- Job: carry the left coarse knob of a microscope's focus drive, turn on a fixed sleeve, and pass the knob's torque to a hollow shaft. One per microscope, 5,000 a year.
- Datum: the shaft's axis, with z measured outward from the stand's middle.
- Sleeve: brass, 11.95 mm diameter, ending at z = 60.8. A thrust shim, 12 x 18 mm, presents its face at z = 56.2.
- Shaft: 5.46 mm diameter with a 3.5 mm bore, ending at z = 75. It has a flat-bottomed notch 4 mm wide at z = 70.7, its floor 2.4 mm from the axis.
- Knob: two posts seat at z = 67.3, y = ±19, and take M3 screws. Its mouth is open toward the stand, with an inside radius of 26.1 at z = 60.7. Close that mouth against dust.
- Room inside the knob ends at z = 77.
- Loads: 1 N m between knob and shaft, 95 N against the shim.
- The hub must come off for service.

Three round features share one axis: a bearing on the sleeve, a grip on the shaft and a rim inside the knob. Turning makes them concentric. Aluminium is light and cuts well, and the 12 mm bore runs greased on the brass sleeve. That bore goes down to z = 61.5, so the hub rests on the shim and never on the sleeve's end.

A 52 mm flange fills the knob's mouth with about 0.1 mm to spare. The body steps down to 46 mm and ends at z = 67.3 as the seat for the posts, with M3 threads right through at y = ±19.

Beyond it a 19 mm boss grips the shaft. Its wall holds a radial M4 set screw, 6 mm long, by about 5.5 mm of thread. The screw's flat tip, only 2.5 mm across, bears on the floor of the notch, which is 2.6 mm wide across the shaft: 1 N m tries to rock it with 1000 / 1.25 = 800 N. Whether the tightened M4 and the thin shaft hold that is to be tested. One screw also frees the hub for service.

CAD program (build123d, mm):

```python
"""Drive hub."""

from collections import namedtuple
from math import pi
from build123d import *

Bore = namedtuple("Bore", "at way d depth kind")
Turned = namedtuple("Turned", "outside inside threads knurl", defaults=((), (), None))
DOWN = (0, 0, -1)
FRONT = (-1, 0, 0)
SIDES = (1, -1)
CUT = Mode.SUBTRACT
RMS = 20.32
PITCH = {1.6: 0.35, 2: 0.4, 2.5: 0.45, 3: 0.5, 4: 0.7, 5: 0.8, RMS: 0.706, 28: 1}
HUB_Z = 56.2
HUB_FACE = 61
KNOB_SCREW_R = 19
HUB_RIM = 64.3
YOKE_T = 3
HUB_SCREW_Z = 70.7
KNOB_SEAT = HUB_RIM + YOKE_T
HUB_FLANGE = [(51.4, HUB_Z), (52, 56.5), (52, 60.7), (51.4, HUB_FACE), (46, HUB_FACE)]
DRIVE_HUB = Turned([*HUB_FLANGE, (46, KNOB_SEAT), (19, KNOB_SEAT), (19, 74.5), (18, 75)], [(12, HUB_Z), (12, 61.5), (5.5, 61.5), (5.5, 75)])
KNOB_SCREWS = [(0, s * KNOB_SCREW_R) for s in SIDES]
DRIVE_HUB_HOLES = [*(Bore((*p, KNOB_SEAT), DOWN, 3, KNOB_SEAT - HUB_Z, "tap") for p in KNOB_SCREWS), Bore((9.5, 0, HUB_SCREW_Z), FRONT, 4, 7.7, "tap")]


def outline(points):
    """A face from corners (x, y), arcs (x, y on the way, x, y at the end) and tangent arcs (any mark, x, y)."""
    edges = []
    for a, b in zip(points, [*points[1:], points[0]]):
        if len(b) == 4:
            edges.append(Edge.make_three_point_arc(a[-2:], b[:2], b[2:]))
        elif len(b) == 3:
            edges.append(Edge.make_tangent_arc(a[-2:], edges[-1] % 1, b[1:]))
        elif a[-2:] != b:
            edges.append(Edge.make_line(a[-2:], b))
    face = Face(Wire(edges))
    return face if face.normal_at().Z > 0 else -face


def spun(points):
    """A solid about z from an outline of (radius, z)."""
    with BuildPart() as part:
        revolve(Plane.XZ * outline(points), Axis.Z)
    return part.part


def drill_size(hole):
    if hole.kind.startswith("tap"):
        return round((hole.d - PITCH[hole.d]) * 20) / 20
    return round(hole.d - 0.2, 1) if hole.kind.startswith("ream") else hole.d


def drill_depth(hole):
    return hole.depth + (3 * PITCH[hole.d] if hole.kind == "tap blind" else 0)


def bored(holes):
    cutters = []
    for hole in holes:
        r, core, deep = hole.d / 2, drill_size(hole) / 2, drill_depth(hole)
        wall = [] if hole.kind == "sink" else [(r, hole.depth)]
        floor = [(core, hole.depth), (core, deep), (0, deep + 0.6 * core)] if hole.kind.endswith("blind") else [(0, hole.depth)]
        cutters.append(Plane(hole.at, z_dir=hole.way) * spun([(0, 0), (r, 0), *wall, *floor]))
    return cutters


shape = DRIVE_HUB
holes = DRIVE_HUB_HOLES

inside = shape.inside or [(0, shape.outside[0][1]), (0, shape.outside[-1][1])]
points = [(d / 2, *rest) for d, *rest in (*shape.outside, *inside[::-1], shape.outside[0])]
with BuildPart() as part:
    with BuildSketch(Plane.XZ):
        with BuildLine():
            for a, b in zip(points, points[1:]):
                RadiusArc(a[:2], b[:2], -b[2]) if len(b) == 3 else Line(a[:2], b)
        make_face()
    revolve(axis=Axis.Z)
    if shape.knurl:
        d, z0, z1 = shape.knurl
        with BuildSketch(Plane.XY.offset(z0 - 0.3)):
            with PolarLocations(d / 2, min(round(pi * d), 120)):
                RegularPolygon(0.3, 4)
        extrude(amount=z1 - z0 + 0.6, mode=CUT)
    if holes:
        add(bored(holes), mode=CUT)

result = part.part
```
